Close the end of a hollow motor and carry two encoder readers and one thin bearing. Distances run outward from the motor housing's end face.

The housing is 128 mm outside, with four M3 threads on a 121.5 mm circle at 45 degrees. Windings stand out 6.5 mm, 109.4 mm across. The rotor's magnetic ring ends at 4 mm. Its reader, 8.5 mm high, must stop 0.5 mm short of it; it has two M3 screws 21 mm apart, 33 mm off the axis, on the side where the motor leads come out.

A cable tube, 40 mm outside, passes through the middle and turns slowly. Its bearing is 40 x 52 x 7 mm and lies from 20 to 27 mm. An 81.5 mm encoder ring turns with the tube from 28 mm outward. That ring's reader sits at the 28 mm level on two M3 screws, 28 mm apart and 58 mm off the axis, a quarter turn clockwise from the leads as seen from outside. It reads the ring's rim across a gap of 0.2 mm, and its screw holes are 3.4 mm. 40 a year.

Everything here hangs on one axis and on depths in tenths, so this is a turned part: 6061 hollow bar, then notched, drilled and anodised.

A lip 3 mm deep, bored to 128.06 mm, centres it on the housing. The skirt is bored to 112 mm, which clears the windings. The web's inner face lies at 13 mm: 4 for the ring, 0.5 of gap and 8.5 of reader. Its outer face lies at 28 mm, where the second reader is screwed on, so turned faces set the height of both readers without shims. The second reader's 0.2 mm gap runs radially, and its screw holes give 0.2 mm of play each way, enough to let it touch the ring: set that gap with a feeler gauge before the screws are tightened.

The 15 mm web holds the bearing in a 52.05 mm seat, bonded, against a 48 mm throat that touches the outer ring only. A recess 86 mm wide and 1 deep keeps the turning encoder ring off the plate.

The M3 screws are sunk through the whole web, so 20 mm screws reach the housing. A 24 mm notch in the skirt lets the leads out.

The model, in build123d:

```python
"""Encoder plate. The motor housing's end face lies at z = -74; outward is toward -z, and the leads leave toward +y."""

import math
from build123d import *

PILOT_PLAY = 0.06
BOND_PLAY = 0.05
LEAD_IN = 0.8
PITCH = {3: 0.5, 4: 0.7, 5: 0.8, 6: 1, 8: 1.25, 10: 1.5, 12: 1.75, 20: 2.5}
CORE = {3: 2.5, 4: 3.3, 5: 4.2, 6: 5, 8: 6.8, 10: 8.5, 12: 10.2, 20: 17.5}
FREE = {3: 3.4, 4: 4.5, 5: 5.5, 6: 6.6, 8: 9, 10: 11, 12: 13.5, 16: 17.5, 20: 22}
SINK = {3: 6.5, 6: 11, 8: 15, 10: 18}  # counterbores for ISO 4762 heads


def polar(radius, angle):
    return radius * math.cos(math.radians(angle)), radius * math.sin(math.radians(angle))


def circle(pcd, count, start=0):
    return [polar(pcd / 2, start + 360 * k / count) for k in range(count)]


def mirrored(points):
    return [(-x, y) for x, y in points]


def symmetric(half):
    """An outline from its right half."""
    return [*half, *mirrored(half)[::-1]]


STATOR_D = 115
STATOR_Z = -49
STACK = 25
JACKET_D = STATOR_D + 13
MOTOR_CAP_D = 136
MOTOR_CAP_LIP = 3
MOTOR_CAP_Z = -87
MOTOR_CAP_WAY = 24
MOTOR_CAP_SCREWS = circle(STATOR_D + 6.5, 4, 45)
ROTOR_READER_Y = 33
ROTOR_READER_SCREWS = symmetric([(10.5, ROTOR_READER_Y)])
ENCODER_Z = MOTOR_CAP_Z - 15
READER_SCREWS = [(58, -14), (58, 14)]
ENCODER_ROOM = 86
TUBE_BEARING = (40, 52, 7)
CUT = Mode.SUBTRACT
LOW, HIGH = (Align.CENTER, Align.CENTER, Align.MIN), (Align.CENTER, Align.CENTER, Align.MAX)


def top(z):
    return Plane.XY.offset(z)


def underside(z):
    """A face that looks down; its x runs the other way."""
    return Plane((0, 0, z), (-1, 0, 0), (0, 0, -1))


def outline(points, mode=Mode.ADD):
    Polygon(*points, align=None, mode=mode)


def bore(face, d, depth, points=((0, 0),)):
    with Locations(*[face.location * Pos(x, y) for x, y in points]):
        Cylinder(d / 2, depth, align=HIGH, mode=CUT)


def tap(face, d, depth, points):
    """Blind threads; the drill goes three pitches deeper."""
    bore(face, d, depth, points)
    bore(face, CORE[d], depth + 3 * PITCH[d], points)


def half_section(points, broken=()):
    """Half a turned piece from (diameter, z); the corners listed in broken are chamfered."""
    with BuildSketch(Plane.XZ) as half:
        outline([(d / 2, z) for d, z in points])
        for k in broken:
            chamfer(half.vertices().sort_by_distance((points[k][0] / 2, points[k][1], 0))[0], LEAD_IN)
    return half.sketch


def motor_end(outer, middle, broken):
    """A cap that is centred on the motor housing and carries the rotor's reader; middle is the profile of its bore, from outside."""
    rim, pilot, room = STATOR_Z - STACK, JACKET_D + PILOT_PLAY, STATOR_D - 3
    skirt = [(room, MOTOR_CAP_Z), (room, rim), (pilot, rim), (pilot, rim + MOTOR_CAP_LIP), (MOTOR_CAP_D, rim + MOTOR_CAP_LIP), (MOTOR_CAP_D, outer)]
    with BuildPart() as cap:
        revolve(half_section(skirt + middle, broken), Axis.Z)
        with Locations((0, MOTOR_CAP_D / 2, MOTOR_CAP_Z)):
            Box(MOTOR_CAP_WAY, 40, 20, align=LOW, mode=CUT)  # the leads leave here
        bore(top(rim), FREE[3], rim - outer, MOTOR_CAP_SCREWS)
        bore(top(MOTOR_CAP_Z), SINK[3], MOTOR_CAP_Z - outer, MOTOR_CAP_SCREWS)
    return cap.part


bond, face, throat = TUBE_BEARING[1] + BOND_PLAY, ENCODER_Z + 1, TUBE_BEARING[1] - 4
steps = [(ENCODER_ROOM, ENCODER_Z, face), (bond, face, face + TUBE_BEARING[2]), (throat, face + TUBE_BEARING[2], MOTOR_CAP_Z)]  # 61808 bearing
with BuildPart() as plate:
    add(motor_end(ENCODER_Z, [(d, z) for d, *ends in steps for z in ends], [3, 5, 8]))
    tap(top(MOTOR_CAP_Z), 3, 6, ROTOR_READER_SCREWS)
    tap(underside(ENCODER_Z), 3, 6, READER_SCREWS)

result = plate.part
```
